- Closes a gas-operated vacuum valve, and is the cylinder for its piston. It sits outside a spin coater, where solvent may drip on it.
- Datum: the valve body's end face, on the piston's horizontal axis. Distances run outward.
- Body: a 25.4 mm spigot, 4 mm long, with an O-ring of 21.95 x 1.78 mm. A 2 mm pilot gas hole opens 17.5 mm above the axis; an O-ring of 1.42 x 1.52 mm, which lies in a seat in this part, seals it.
- Piston head: 25.3 mm across, from 4.5 to 9.5 mm when shut. It must stop after 2.5 mm of travel. Gas has to reach its inner side, and the outer side must breathe.
- Return spring: 13 mm across, from 7.5 to 22.5 mm when shut; 58 N shut, 82 N open.
- M4 x 65 screws at ±12, ±12 mm pass 41 mm of valve behind this part, and need 10 mm in the wall.
- Gas at up to 4.8 bar pushes on 382 mm².
- 400 a year.

Gas at 4.8 bar makes 0.48 × 382 = 183 N, which the four screws share at 46 N each. At the flat sides the cylinder's wall is 3.1 mm and sees 0.48 × 12.75 / 3.1 = 2 MPa. Polypropylene carries that and stands solvent drips, so the cap is milled from it.

The 25.5 mm cylinder is 12 mm deep, and its floor stops the piston after 2.5 mm. A 13.5 mm pocket goes on to 22.5 mm for the spring, with 3 mm left behind it. The corners are cut back to 14 mm, so that the 65 mm screws reach 10 mm into the wall.

Pilot gas turns from its passage into the cylinder through a 2 mm jet at 45°. The jet is drilled through the open mouth, so no outside hole has to be plugged. It comes out at 4 mm, between spigot and piston. The spring's side breathes through a 2 mm hole that faces down, where drips do not run in.

The model, in OpenSCAD:

```openscad
// Valve cap, drawn with its axis upright: z runs outward from the valve body's end face, and y is up in use.
// Pilot gas enters on the piston's inner side by a slanted jet; the spring's side is vented downward, to -y.

$fn = 96;

EDGE = 0.5;
SPRING_PLAY = 0.5;
VALVE_W = 31.75;
VALVE_H = 38.1;
VALVE_L = 28.5;
CAP_L = 25.5;
CAP_FLANGE = 14;
VALVE_HOLES = [24, 24];
NOTCH_R = 4;
NOTCH_W = 20;
CYLINDER_D = 25.5;
CYLINDER_MOUTH = 26.1;
VALVE_SPIGOT = 4;
SEAT_AT = 8.5;
VALVE_STROKE = 2.5;
PILOT_BORE = 2;
PISTON_L = 29.5;
VENT_AT = 18;
PASSAGE_Y = 17.5;
JET_SLANT = 45;
JET_L = 7;
CAP_PASSAGE_L = 10;
VALVE_SPRING_D = 13;
VALVE_SPRING_L = 15;
VALVE_SPRING_SEAT = 2;
PORT_RING_SEAT = [5, 1.2];
CLEARANCE = 4.5;  // for the M4 valve screws
FLIP = [180, 0, 0];
TO_FRONT = [90, 0, 0];

eps = 0.01;
end = SEAT_AT + PISTON_L - VALVE_L + VALVE_STROKE;

module on_corners(pitch, z = 0) {
    for (i = [-1, 1], j = [-1, 1])
        translate([i * pitch[0] / 2, j * pitch[1] / 2, z]) children();
}

// A rounded rectangle, extruded along z.
module pad(width, height, radius, amount) {
    linear_extrude(amount)
        offset(r = radius)
            square([width - 2 * radius, height - 2 * radius], center = true);
}

module pocket(width, height, radius, depth) {
    translate([0, 0, -depth]) pad(width, height, radius, depth + eps);
}

// A hole that goes down from the origin.
module hole(d, depth) {
    translate([0, 0, -depth]) cylinder(d = d, h = depth + eps);
}

// The outline and the four screw holes, which the cap shares with the valve behind it.
module valve_block(length) {
    difference() {
        translate([0, (VALVE_H - VALVE_W) / 2, 0]) pad(VALVE_W, VALVE_H, 1, length);
        on_corners(VALVE_HOLES, length) hole(CLEARANCE, length + eps);
    }
}

module cap() {
    difference() {
        valve_block(CAP_L);

        on_corners([for (pitch = VALVE_HOLES) pitch + NOTCH_W - 2 * NOTCH_R], CAP_L)
            pocket(NOTCH_W, NOTCH_W, NOTCH_R, CAP_L - CAP_FLANGE);

        // cylinder, with a chamfered mouth
        rotate_extrude()
            polygon([
                [0, -eps], [CYLINDER_MOUTH / 2, -eps], [CYLINDER_MOUTH / 2, 0],
                [CYLINDER_D / 2, EDGE], [CYLINDER_D / 2, end], [0, end]
            ]);

        // spring
        rotate(FLIP)
            hole(VALVE_SPRING_D + SPRING_PLAY, end - VALVE_STROKE - VALVE_SPRING_SEAT + VALVE_SPRING_L);

        // passage and its ring seat
        translate([0, PASSAGE_Y, 0]) rotate(FLIP) {
            hole(PORT_RING_SEAT[0], PORT_RING_SEAT[1]);
            hole(PILOT_BORE, CAP_PASSAGE_L);
        }

        // jet
        translate([0, CYLINDER_D / 2, VALVE_SPIGOT])
            rotate([180 - JET_SLANT, 0, 0])
                translate([0, 0, PILOT_BORE])
                    hole(PILOT_BORE, PILOT_BORE + JET_L);

        // vent
        translate([0, -VALVE_W / 2, VENT_AT]) rotate(TO_FRONT) hole(PILOT_BORE, VALVE_W / 2);
    }
}

cap();
```
